Housing for a position switch that clamps on an air cylinder; 5,000 a year. Zero is the clamp screw's axis at the cylinder's face: x along the groove, y across, z outward.

- Groove mouth: y = -2.5 to 7.5, 3.2 deep. With the screw loose, the switch must still slide straight.
- Screw M3 x 8, head 5.5 across. Its nut has a tongue 6 x 4.6 round the axis, up to z = 4, and needs 4.5 of thread. The nut rises slightly when clamped.
- Circuit board 19.4 x 5.5, centred at y = 7, outer face at z = 4, parts toward the cylinder. It is potted in resin.
- 3 mm lamp at x = 6.25, y = 7, visible, its top at z = 10.45.
- 3 mm lead at x = -6.5, y = 7, leaving outward. It has a crimped sleeve 3.1 across with a 4.6 flange, beyond which it reaches 2.15 outward; a tug must not reach the solder.

Room: 25 x 20, 12 high. Mains voltage is possible.

Flame-retardant glass-filled nylon insulates and bears the screw. The case is open toward the cylinder, so board and resin go in there and the mould needs no slides; walls have 0.5 degrees of draft.

The block is 22 x 8 x 8 with 1 mm walls. Four ribs inside carry the board at z = 4. Two bosses, 5 across and 2 high, surround lamp and lead. The lead's bore is 3.4 for the sleeve, so the 4.6 flange bears on the inside of the case and takes a pull. A lip with a rounded mouth lets the lead bend.

A lug beside the block, 7.5 high, takes the screw: 8 less 7.5 puts its end 0.5 below the face, through 4.5 of the tongue. The tongue's pocket is 4.5 deep, so the nut can rise. Rails 2 high and 9.6 across run in the groove on both sides of the nut and guide the switch.

The part in FreeCAD (millimetres):

```python
"""Switch case."""

import math
import FreeCAD as App
import Part
from FreeCAD import Vector

SLOT_MOUTH = 10
CASE_L, CASE_H, CASE_ROUND = 22, 8, 0.3
CASE_W, CASE_Y, CASE_WALL = 8, 7, 1
DRAFT = 0.5  # on the case's walls
LEAD_X, LAMP_X = -6.5, 6.25
BOSS_D, BOSS_H, BOSS_ROUND = 5, 2, 0.5
LEAD_D = 3
COLLAR_BORE, COLLAR_LIP, COLLAR_FLARE = 3.4, 0.8, 0.3  # the sleeve lies in the collar, and the lead bends over a round lip
LAMP_D = 3
BOSS_PLAY = 0.2
LUG_W, LUG_REACH, LUG_H, LUG_ROUND, LUG_HOLE = 10, 4.4, 7.5, 1.5, 3.4
RAIL_H, RAIL_CHAMFER = 2, 0.3  # a rail each side of the nut runs between both lips of the groove, and stays in it with the screw loose
RIB_W, RIB_REACH, RIB_PITCH, INNER_ROUND = 0.8, 1, 3.4, 0.4  # four ribs carry the board
BOARD_Z = 4
SLOT_NUT_L = 6
SLOT_PLAY = 0.2  # each side of nut and rails
TONGUE_W, TONGUE_H, TONGUE_PLAY = 4.6, 4, 0.3  # the nut's tongue rises along one lip into the lug and gives the screw 4.5 of thread
CLAMP_GAP = 0.5  # between nut and case, so that the screw draws the nut against the groove's lips
NECK = SLOT_MOUTH / 2 - SLOT_PLAY
SWITCH_Y = NECK - TONGUE_W / 2


def rounded_wire(corners):
    """A closed wire around corners, each given as point and radius."""
    bends = []
    for i, (point, radius) in enumerate(corners):
        before = (corners[i - 1][0] - point).normalize()
        after = (corners[(i + 1) % len(corners)][0] - point).normalize()
        half = before.getAngle(after) / 2
        inward = (before + after).normalize()
        reach = radius / math.tan(half)
        bends.append((point + before * reach, point + inward * (radius / math.sin(half) - radius), point + after * reach))
    edges = []
    for i, (start, middle, end) in enumerate(bends):
        edges.append(Part.LineSegment(bends[i - 1][2], start).toShape())
        if corners[i][1] > 0:
            edges.append(Part.Arc(start, middle, end).toShape())
    return Part.Wire(edges)


def drafted_block(length, width, height, radius):
    """A block with round corners and drafted walls, centred on the origin and standing on z = 0."""
    wires = []
    for z in (0, height):
        inset = z * math.tan(math.radians(DRAFT))
        x, y = length / 2 - inset, width / 2 - inset
        wires.append(rounded_wire([(Vector(px, py, z), radius - inset) for px, py in ((-x, -y), (x, -y), (x, y), (-x, y))]))
    return Part.makeLoft(wires, True, True)


def edges_at(shape, z):
    """The edges that lie at height z."""
    return [e for e in shape.Edges if abs(e.BoundBox.ZMin - z) < 0.01 and abs(e.BoundBox.ZMax - z) < 0.01]


def case_room():
    """The hollow of the switch case, open toward the body; the board lies on the ribs at its ends."""
    length, width = CASE_L - 2 * CASE_WALL, CASE_W - 2 * CASE_WALL
    height = CASE_H - CASE_WALL
    room = drafted_block(length, width, height, INNER_ROUND)
    room = room.makeFillet(INNER_ROUND - 0.1, edges_at(room, height))
    room = room.translated(Vector(0, CASE_Y, 0))
    room = room.fuse(Part.makeCylinder(COLLAR_BORE / 2, CASE_H + BOSS_H - COLLAR_LIP, Vector(LEAD_X, CASE_Y, 0))).removeSplitter()
    for x in (-length / 2, length / 2):
        for y in (CASE_Y - RIB_PITCH / 2, CASE_Y + RIB_PITCH / 2):
            room = room.cut(Part.makeBox(2 * RIB_REACH, RIB_W, CASE_H, Vector(x - RIB_REACH, y - RIB_W / 2, BOARD_Z)))
    return room


def lug_room():
    """The pocket for the nut's tongue, and the screw's hole."""
    height = TONGUE_H + CLAMP_GAP
    room = drafted_block(SLOT_NUT_L + 2 * SLOT_PLAY, TONGUE_W + 2 * TONGUE_PLAY, height, INNER_ROUND)
    room = room.makeFillet(INNER_ROUND - 0.1, edges_at(room, height))
    hole = Part.makeCone(LUG_HOLE / 2, LUG_HOLE / 2 - LUG_H * math.tan(math.radians(DRAFT)), LUG_H)
    return room.fuse(hole).removeSplitter()


def case_outside():
    """Block, lug, bosses and rails, with the bores for lead and lamp."""
    inset = CASE_H * math.tan(math.radians(DRAFT))
    near, far, end = CASE_Y - CASE_W / 2, CASE_Y + CASE_W / 2, CASE_L / 2
    section = rounded_wire([
        (Vector(-end, near, 0), 0),
        (Vector(-end, far, 0), CASE_ROUND),
        (Vector(-end, far - inset, CASE_H), CASE_ROUND),
        (Vector(-end, near + inset, CASE_H), CASE_ROUND),
    ])
    case = Part.Face(section).extrude(Vector(CASE_L, 0, 0))
    front = Part.makePolygon([Vector(-end, 0, 0), Vector(end, 0, 0), Vector(end - inset, 0, CASE_H),
                              Vector(inset - end, 0, CASE_H), Vector(-end, 0, 0)])
    case = case.common(Part.Face(front).extrude(Vector(0, CASE_L, 0)))

    lug = drafted_block(LUG_W, LUG_REACH + CASE_Y, LUG_H, LUG_ROUND)
    case = case.fuse(lug.translated(Vector(0, (CASE_Y - LUG_REACH) / 2, 0))).removeSplitter()
    roots = [e for e in case.Edges
             if near <= e.CenterOfMass.y <= near + inset
             and abs(abs(e.CenterOfMass.x) - LUG_W / 2) < inset
             and e.Length > LUG_H / 2]
    case = case.makeFillet(INNER_ROUND, roots)

    # under the walls, from the lip beneath the lug to the lip beneath the block
    nut, lug_lip, block_lip = SLOT_NUT_L / 2 + SLOT_PLAY, SWITCH_Y - NECK, SWITCH_Y + NECK
    rail = Part.Face(rounded_wire([
        (Vector(nut, lug_lip, 0), INNER_ROUND),
        (Vector(LUG_W / 2, lug_lip, 0), INNER_ROUND),
        (Vector(LUG_W / 2, near, 0), 0),
        (Vector(end, near, 0), 0),
        (Vector(end, block_lip, 0), INNER_ROUND),
        (Vector(end - CASE_WALL, block_lip, 0), INNER_ROUND),
        (Vector(end - CASE_WALL, near + CASE_WALL, 0), INNER_ROUND),
        (Vector(nut, near + CASE_WALL, 0), INNER_ROUND),
    ])).extrude(Vector(0, 0, -RAIL_H))
    rail = rail.makeChamfer(RAIL_CHAMFER, edges_at(rail, -RAIL_H))
    case = case.fuse(rail).fuse(rail.mirror(Vector(0, 0, 0), Vector(1, 0, 0))).removeSplitter()

    top = CASE_H + BOSS_H
    for x in (LEAD_X, LAMP_X):
        boss = Part.makeCylinder(BOSS_D / 2, BOSS_H, Vector(x, CASE_Y, CASE_H))
        boss = boss.makeFillet(BOSS_ROUND, edges_at(boss, top))
        case = case.fuse(boss)
    case = case.removeSplitter()

    depth = BOSS_H + CASE_WALL
    lead_bore = (LEAD_D + BOSS_PLAY) / 2
    case = case.cut(Part.makeCylinder(lead_bore, depth, Vector(LEAD_X, CASE_Y, top - depth)))
    lip = [e for e in edges_at(case, top) if abs(e.Curve.Radius - lead_bore) < 0.01]
    case = case.makeFillet(COLLAR_FLARE, lip)
    return case.cut(Part.makeCylinder((LAMP_D + BOSS_PLAY) / 2, depth, Vector(LAMP_X, CASE_Y, top - depth)))


case = case_outside()
for room in (case_room(), lug_room()):
    case = case.cut(room)

result = case.removeSplitter()
Part.show(result)
```
